A hollow spindle in a welding arm's elbow runs in two preloaded bearings. This part carries the rear one in the aluminium housing. Depths are inward from the housing's rear face.

- Housing: 120 mm H8 bore, 42 mm deep; an O-ring at its mouth; eight M5 threads on a 135 mm circle; a 148 mm machined face.
- Bearing: 55 × 80 × 13 mm, angular contact, inner side at 29 mm. Preload pushes its outer ring inward; radial load reaches 6 kN.
- A lock nut, 75 mm across, turns with the spindle from 5 to 16 mm.
- A lip seal, 52 × 85 × 8 mm, lies from 7 mm outside to 1 mm inside the face.
- The housing runs up to 30 K warm, with oil inside.
- For service, part and bearing come off together once the nut is undone.
- 3,000 a year.

Everything here is round and on one axis, so I turn it from 6061-T6 bar. Aluminium grows with the housing and keeps the 120 mm fit.

A 146 mm flange, 8 mm thick, bears on the rear face. The bearing sits against a shoulder on its inner side, bored to 74 mm. Preload therefore pushes the flange on to the housing, and the eight screws do not carry it.

The bearing seat is 79.93 mm, 0.07 mm tight. At 30 K warm the aluminium outgrows the steel ring by 80 × 30 × 0.000011 = 0.026 mm, so the ring still grips. The shoulder also brings the bearing out with the part.

Behind the seat, 82 mm clears the nut, and an 85 mm bore takes the seal. The 120 mm pilot is kept to 14 mm long, so it frees early. Two M5 threads in the flange jack the part off.

The part in build123d (millimetres):

```python
"""J4 rear retainer. z runs inward along the spindle's axis, and the housing's rear face lies at z = 62."""

import math
from collections import namedtuple
from build123d import *

LEAD_IN = 0.5
EDGE_BREAK = 0.3
SLIP = 0.03
MARK_TIP = 0.1
PITCH = {3: 0.5, 4: 0.7, 5: 0.8, 6: 1, 8: 1.25, 10: 1.5, 12: 1.75, 16: 2}
CLEARANCE = {4: 4.5, 5: 5.5, 6: 6.6, 8: 9, 10: 11, 12: 13.5, 16: 18}
DRILL_POINT = 140
TAP_RUN_OUT = 2.5
SIDES = {"+X": (1, 0, 0), "-X": (-1, 0, 0), "+Y": (0, 1, 0), "-Y": (0, -1, 0), "+Z": (0, 0, 1), "-Z": (0, 0, -1)}
ORIGIN = (0, 0, 0)


def way(side):
    return Vector(SIDES[side] if isinstance(side, str) else side).normalized()


def facing(up, at=ORIGIN, x=None):
    """The plane at a point that looks along a side or a vector."""
    z = way(up)
    x = way(x or ("+Y" if abs(z.X) > 0.9 else "+X"))
    return Plane(at, x_dir=x - z * x.dot(z), z_dir=z)


def stand(up, at=ORIGIN, x=None):
    """The place of a piece whose own z points along up."""
    return facing(up, at, x).location


def point(frame, *at):
    return tuple((frame * Pos(*at)).position)


def evenly(count, first=0):
    return tuple(first + 360 * k / count for k in range(count))


def polar(radius, angle):
    return radius * math.cos(math.radians(angle)), radius * math.sin(math.radians(angle))


def circle_of(up, centre, radius, angles):
    return [point(stand(up, centre), *polar(radius, a), 0) for a in angles]


def rod(d, length, at=ORIGIN, up="+Z"):
    return Solid.make_cylinder(d / 2, length, facing(up, at))


def spun(profile, up="+Z", at=ORIGIN):
    """A solid of revolution from (diameter, height) points."""
    half = Wire.make_polygon([(d / 2, 0, z) for d, z in profile])
    return stand(up, at) * Solid.revolve(Face(half), 360, Axis.Z)


def rounded_corners(corners):
    """The corner circles (u, v, radius) of a counter-clockwise polygon of (u, v, radius); hollow corners get a negative radius."""
    circles = []
    for before, here, after in zip(corners[-1:] + corners[:-1], corners, corners[1:] + corners[:1]):
        a, b = ((Vector(p[:2]) - Vector(here[:2])).normalized() for p in (before, after))
        centre = Vector(here[:2]) + (a + b) * (here[2] / abs(a.cross(b).Z))
        circles.append((centre.X, centre.Y, math.copysign(here[2], b.cross(a).Z)))
    return circles


def oblong(u0, u1, v0, v1, r):
    return rounded_corners([(u0, v0, r), (u1, v0, r), (u1, v1, r), (u0, v1, r)])


def arcs_of(circles, inset=0):
    """Start, middle and end of each arc of the outline that runs round the circles on their tangents."""
    normals = [math.degrees(math.atan2(b[1] - a[1], b[0] - a[0]) - math.acos((a[2] - b[2]) / math.dist(a[:2], b[:2])))
               for a, b in zip(circles, circles[1:] + circles[:1])]
    arcs = []
    for (u, v, r), first, last in zip(circles, normals[-1:] + normals[:-1], normals):
        sweep = (last - first) % 360 - (360 if r < 0 else 0)
        arcs.append([Vector(u, v) + Vector(polar(r - inset, first + sweep * f)) for f in (0, 0.5, 1)])
    return arcs


def outline(circles, inset=0):
    arcs = arcs_of(circles, inset)
    return Wire([edge for arc, after in zip(arcs, arcs[1:] + arcs[:1]) for edge in (Edge.make_three_point_arc(*arc), Edge.make_line(arc[2], after[0]))])


def slab(circles, z0, z1, up="+Z"):
    return Solid.extrude(facing(up).offset(z0) * Face(outline(circles)), way(up) * (z1 - z0))


def stepped(up, circles, levels):
    """A body through one outline, set in by so much at each (height, inset)."""
    return Solid.make_loft([facing(up).offset(h) * outline(circles, inset) for h, inset in levels], ruled=True)


Cut = namedtuple("Cut", "kind note up points d depth inner size fit pitch tip", defaults=(0, None, False, 0, None))


def drilled(note, up, points, d, depth):
    return Cut("drill", note, up, points, d, depth)


def tapped(note, up, points, d, depth, pitch=0):
    return Cut("tap", note, up, points, d, depth, pitch=pitch or PITCH[d])


def pilot_hole(cut):
    """Diameter and full depth of the drill for a hole."""
    if cut.kind == "tap":
        return cut.d - cut.pitch, cut.depth + TAP_RUN_OUT * cut.pitch
    return (cut.d - 0.2, cut.depth + 1) if cut.kind == "ream" else (cut.d, cut.depth)


def drill_point(d):
    """Large drills have inserts, and leave a flat floor."""
    return DRILL_POINT if d <= 25 else 180


def drill_tip(d, angle=None):
    return d / 2 * math.tan(math.radians(90 - (angle or drill_point(d)) / 2))


def cutter(cut):
    """What one feature takes away, with its mouth at the origin."""
    d, floor = cut.d, -cut.depth
    if cut.kind == "pad":
        return slab(oblong(-cut.size[0] / 2, cut.size[0] / 2, -cut.size[1] / 2, cut.size[1] / 2, d / 2 + 0.5), floor, 1)
    if cut.kind == "seat":
        mouth = [(d, -LEAD_IN), (d + 2 * LEAD_IN, 0), (d + 2 * LEAD_IN, 1)] if cut.fit else [(d, 1)]
        return spun([(0, floor), (d, floor), *mouth, (0, 1)])
    if cut.kind in ("spigot", "groove"):
        mouth = [(cut.inner - 2 * LEAD_IN - 2, 1), (cut.inner, -LEAD_IN)] if cut.fit else [(cut.inner, 1)]
        return spun([(cut.inner, floor), (d, floor), (d, 1), *mouth])
    if cut.kind == "sink":
        return spun([(0, floor), (d, 0), (d, 1), (0, 1)])
    if cut.kind == "rim":
        rim = centred(ORIGIN, cut.size, d / 2)
        return stepped("+Z", rim, [(floor - 1, -2), (1, -2)]) - stepped("+Z", rim, [(floor - 1, -1), (1, 1 - floor)])
    if cut.kind == "mark":
        flat, length = MARK_TIP / 2, math.hypot(*cut.size)
        line = stepped("+Z", [(0, 0, d / 2 + 1), (length, 0, d / 2 + 1)], [(floor + flat, d / 2 + 1 - flat), (1, 0)])
        return line.rotate(Axis.Z, math.degrees(math.atan2(*cut.size[::-1])))
    core, deep = pilot_hole(cut)
    step = [] if cut.kind == "drill" else [(core, floor), (d, floor)]
    return spun([(0, -deep - drill_tip(core, cut.tip)), (core, -deep), *step, (d, 1), (0, 1)])


def machine(cuts):
    """Takes the features, one after the other, out of the part that is being built."""
    for cut in cuts:
        tool = cutter(cut)
        add([stand(cut.up, p) * tool for p in cut.points], mode=Mode.SUBTRACT)


Turned = namedtuple("Turned", "outside bore edge threads", defaults=((), EDGE_BREAK, ()))


def steps(start, *lands):
    """A stepped profile from its low end and the (diameter, far end) of each land."""
    ends = [start, *(z for _, z in lands)]
    return [p for (d, _), z0, z1 in zip(lands, ends, ends[1:]) for p in ((d, z0), (d, z1))]


def broken(profile, edge, inside=False):
    """The profile with a chamfer on each square outside corner."""
    sign, out = -1 if inside else 1, []
    line = [(profile[0][0] - sign * 9, profile[0][1]), *profile, (profile[-1][0] - sign * 9, profile[-1][1])]
    for (d0, z0), (d, z), (d1, z1) in zip(line, line[1:], line[2:]):
        if z0 == z and d1 == d and sign * (d - d0) > 2 * edge > 0:
            out += [(d - sign * 2 * edge, z), (d, z + edge)]
        elif z1 == z and d0 == d and sign * (d - d1) > 2 * edge > 0:
            out += [(d, z - edge), (d - sign * 2 * edge, z)]
        else:
            out.append((d, z))
    return out


def turned(shape):
    bore = broken(shape.bore, shape.edge, True) if shape.bore else [(0, shape.outside[0][1]), (0, shape.outside[-1][1])]
    with BuildPart() as blank:
        with BuildSketch(Plane.XZ):
            Polygon(*[(d / 2, z) for d, z in broken(shape.outside, shape.edge) + bore[::-1]], align=None)
        revolve(axis=Axis.Z)
        for d, _, start, end, male in shape.threads:
            if not male:
                add(rod(d, abs(end - start), (0, 0, min(start, end))), mode=Mode.SUBTRACT)
    return blank.part


def centred(at, size, r):
    return oblong(at[0] - size[0] / 2, at[0] + size[0] / 2, at[1] - size[1] / 2, at[1] + size[1] / 2, r)


RING_SCREWS = evenly(8, 22.5)
TOWER_BACK = 62
J4_FRONT_BEARING = (85, 120, 18)
J4_REAR_BEARING = (55, 80, 13)
J4_REAR_SEAL = (52, 85, 8)
J4_REAR_SEAT = J4_REAR_BEARING[1] - 0.07
J4_REAR_SHOULDER = TOWER_BACK + 29
SPINDLE_NUT_FACE = J4_REAR_SHOULDER - J4_REAR_BEARING[2]
RETAINER_D = 146
REAR_SCREW_R = 67.5
REAR_RETAINER_FACE = TOWER_BACK - 8
SPINDLE_START = REAR_RETAINER_FACE + 1
REAR_RETAINER = Turned(steps(REAR_RETAINER_FACE, (RETAINER_D, TOWER_BACK), (J4_FRONT_BEARING[1] - SLIP, TOWER_BACK + 14), (102, J4_REAR_SHOULDER + 6)),
                       steps(REAR_RETAINER_FACE, (J4_REAR_SEAL[1], SPINDLE_START + J4_REAR_SEAL[2]), (82, SPINDLE_NUT_FACE - 1), (J4_REAR_SEAT, J4_REAR_SHOULDER), (74, J4_REAR_SHOULDER + 6)), LEAD_IN)
REAR_RETAINER_SCREWS = circle_of("+Z", (0, 0, REAR_RETAINER_FACE), REAR_SCREW_R, RING_SCREWS)
REAR_RETAINER_CUTS = [drilled("screw holes", "-Z", REAR_RETAINER_SCREWS, CLEARANCE[5], 9),
                      tapped("jack threads", "-Z", circle_of("-Z", (0, 0, REAR_RETAINER_FACE), REAR_SCREW_R, evenly(2)), 5, 10)]
shape = REAR_RETAINER
cuts = REAR_RETAINER_CUTS

with BuildPart() as piece:
    add(turned(shape))
    machine(cuts)

result = piece.part
```
